Please close one end of a hydraulic cylinder and carry its rod bearing. Lengths run outward from the cylinder's middle.

The barrel has a 120 mm bore from 150 to 315, ending in a face 190 mm across with eight M12 threads on a 168 mm circle. Through its wall come the chamber port (18 mm bore, at 160), bearing oil at 212, leakage drain at 245 and air bleeds at 212 and 288. The holes at 212, 245 and 288 open into grooves 12 mm wide and 1.5 mm deep, with a 5 mm ramp on each side, and the bore's last 5 mm widen to 123 mm, so that O-rings slide in uncut.

The bronze sleeve for the 80 mm rod is 107 mm outside from 170 to 205 and 92 mm from there to 290, and is shrunk in: it is made 0.05 mm over both sizes. It takes oil through four holes at 219, each behind an M6 restrictor, and leaks at its outer end. A rod seal (90 x 8) and a wiper (94 x 7) follow. The next part seats at 345 and centres in a recess of 104 x 5.5.

Pressure is 210 bar, with peaks near 315 when the piston is cushioned. We make 120 a year.

Bearing oil and leakage have to reach the sleeve at any angle, so the spigot carries two ring galleries, from 208 to 223 and from 235 to 299. Three O-ring grooves, at 195, 229 and 306, part them from the chamber, from each other and from the outside.

The spigot starts at 170, just beyond the chamber port, whose edge lies at 169. Four M6 holes lead from the first gallery to the sleeve. Two 6 mm holes bring the leakage back at 294, behind the sleeve's end and before the rod seal.

At 315 bar the ring between bore and rod, 6,283 mm², pushes with 198 kN, or 25 kN on each of eight M12 screws. They pass through a 30 mm flange.

The head is turned from 42CrMo4 and drilled. The spigot and both sleeve seats are ground in one holding, so rod and barrel share an axis. The spigot has 0.04 mm of play in the barrel. A hub of 104 mm, 5 mm high, centres the next part.

The model, in CadQuery:

```python
"""Cylinder head. Its spigot carries two ring galleries: bearing oil in, leakage out. Its nose backs the sleeve's dashpot."""

import cadquery as cq

STROKE, CUSHION = 260, 30  # 100 each way and a cushion at each end
SLIP = 0.06
HEAD_PLAY = 0.04
EDGE, LEAD = 1, 0.5
BODY_D = 190
BARREL_END = 315
PISTON_L = 140
DASHPOT_OUT, DASHPOT_FLOOR = 107, 5
HEAD_T = 30
HEAD_PCD = 168
HEAD_SCREWS = 8
SPIGOT_D = 120
HUB_D = 104
HUB_H = 5
SLEEVE_D = 92
SLEEVE_L = 90
RESTRICTOR_AT = 219
LEAK_AT = 294
FEED_RING, DRAIN_RING = (208, 223, 113), (235, 299, 113)  # ring galleries: from, to, diameter
HEAD_RINGS, GROOVE_W, GROOVE_D = (195, 229, 306), 4, 115.2  # O-ring grooves
CLEAR_D, SEAL_D, SEAL_H, WIPER_D, WIPER_H = 84, 90, 8, 94, 7
CHAMBER = (STROKE + PISTON_L) / 2
HEAD_END = BARREL_END + HEAD_T
COARSE = {3: 0.5, 4: 0.7, 5: 0.8, 6: 1, 8: 1.25, 10: 1.5, 12: 1.75, 16: 2, 20: 2.5, 24: 3}
CLEARANCE = {4: 4.5, 6: 6.6, 8: 9, 10: 11, 12: 13.5, 16: 17.5, 20: 22}


def land(d, z0, z1, low=0, high=0):
    """A diameter from z0 to z1, chamfered at its low and high end; a bore's chamfers are negative."""
    start = [(d / 2 - low, z0), (d / 2, z0 + abs(low))] if low else [(d / 2, z0)]
    return start + ([(d / 2, z1 - abs(high)), (d / 2 - high, z1)] if high else [(d / 2, z1)])


NOSE_AT, SEAT_AT, SEAT_END, HUB_END = CHAMBER - CUSHION, CHAMBER + DASHPOT_FLOOR, CHAMBER + SLEEVE_L + LEAD, HEAD_END + HUB_H
WIPER_AT = HUB_END - WIPER_H
SEAL_AT = WIPER_AT - SEAL_H
HEAD_OUT = [*land(SPIGOT_D - HEAD_PLAY, NOSE_AT, BARREL_END, EDGE), *land(BODY_D, BARREL_END, HEAD_END, EDGE, EDGE), *land(HUB_D - SLIP, HEAD_END, HUB_END, high=LEAD)]
HEAD_IN = [*land(DASHPOT_OUT, NOSE_AT, SEAT_AT, -LEAD), *land(SLEEVE_D, SEAT_AT, SEAT_END, -LEAD), *land(CLEAR_D, SEAT_END, SEAL_AT),
           *land(SEAL_D, SEAL_AT, WIPER_AT), *land(WIPER_D, WIPER_AT, HUB_END, high=-LEAD)]
HEAD_GROOVES = [FEED_RING, DRAIN_RING] + [(z - GROOVE_W / 2, z + GROOVE_W / 2, GROOVE_D) for z in HEAD_RINGS]

head = cq.Workplane("XZ").polyline(HEAD_OUT + HEAD_IN[::-1]).close().revolve(360, (0, 0, 0), (0, 1, 0))

for z0, z1, d in HEAD_GROOVES:
    head = head.cut(cq.Workplane("XY", origin=(0, 0, z0)).circle(SPIGOT_D / 2).circle(d / 2).extrude(z1 - z0))

head_bolts = (
    cq.Workplane("XY", origin=(0, 0, HEAD_END))
    .polarArray(HEAD_PCD / 2, 180 / HEAD_SCREWS, 360, HEAD_SCREWS)
    .circle(CLEARANCE[12] / 2)
    .extrude(-HEAD_T)
)
head = head.cut(head_bolts)

# M6 restrictor holes: thread, then tapping drill into the bore
for d, depth in ((6, 9), (6 - COARSE[6], 12)):
    restrictor_hole = cq.Workplane("YZ", origin=(FEED_RING[2] / 2, 0, RESTRICTOR_AT)).circle(d / 2).extrude(-depth)
    for angle in (0, 90, 180, 270):
        head = head.cut(restrictor_hole.rotate((0, 0, 0), (0, 0, 1), angle))

# one drilling across the bore makes both leak holes
leak_holes = cq.Workplane("YZ", origin=(0, 0, LEAK_AT)).circle(6 / 2).extrude(DRAIN_RING[2] / 2, both=True)
head = head.cut(leak_holes)

result = head
```
